A worm drive lifts the grinder's wheelhead. Its worm lies in two angular contact bearings in an iron housing, and the front end of their bore is open. Close it, and hold the bearings so that the worm has no end play.

Depths are from the housing's front face.

- The bore is 52. Round its mouth the housing has a recess of 80 diameter, 6 deep.
- The front bearing's outer ring has its face 11 deep; that face is 42 inside and 52 outside.
- The inner ring, 34 outside, and the worm's end are level with it and turn.
- The bearings' inner rings sit against shoulders of the worm, so pressing this outer ring rearward takes up the play.

The wheel's 14.3 N m at 60 mm push the worm with 240 N along its axis. Grease must stay in. A hood leaves 14 in front of the housing. We need 60 a year.

The cap must press on the outer ring before its flange meets the housing. The ring lies 5 behind the recess's floor, so I make the spigot 5.6 long. The flange then stands 0.6 off, and the screws' force goes into the bearing. They are tightened only until the play is gone, because full torque would overload the balls. Screws as slack as this work loose, so they are set with thread locker.

The spigot is 51.95 in the bore of 52, which centres the cap. Its end is hollowed to 44 diameter and 3 deep, so it touches only the outer ring and leaves the turning parts free. The middle is closed and keeps the grease in.

The flange is 78 in the recess of 80 and ends level with the housing. Four M6 screws sit on a 66 circle, midway between the bore's edge and the recess's. Each takes 240 / 4 = 60 N of the worm's thrust, and their heads stay within the 14 under the hood.

All of this is round, so it is turned from C45 bar, drilled and blackened.

The part in CadQuery (millimetres):

```python
"""Worm cap. z runs forward along the worm's axis from midway between the bearings; the housing's front face is at z = 76."""

import cadquery as cq

CLEARANCE = 6.6  # M6
NIP = 0.6  # gap under the flange, so that the spigot presses on the outer ring

WORM_SHOULDER = 50
WORM_FACE = 70

cap = (
    cq.Workplane("XZ")
    .polyline([
        (44 / 2, WORM_SHOULDER + 15),
        (51.95 / 2, WORM_SHOULDER + 15),
        (51.95 / 2, WORM_FACE + NIP),
        (78 / 2, WORM_FACE + NIP),
        (78 / 2, WORM_FACE + 6),
        (0, WORM_FACE + 6),
        (0, WORM_FACE - 2),
        (44 / 2, WORM_FACE - 2),
    ])
    .close()
    .revolve(360, (0, 0), (0, 1))
    .faces(">Z")
    .workplane(origin=(0, 0, 0))
    .polarArray(66 / 2, 45, 360, 4)
    .hole(CLEARANCE)
)

result = cap
```
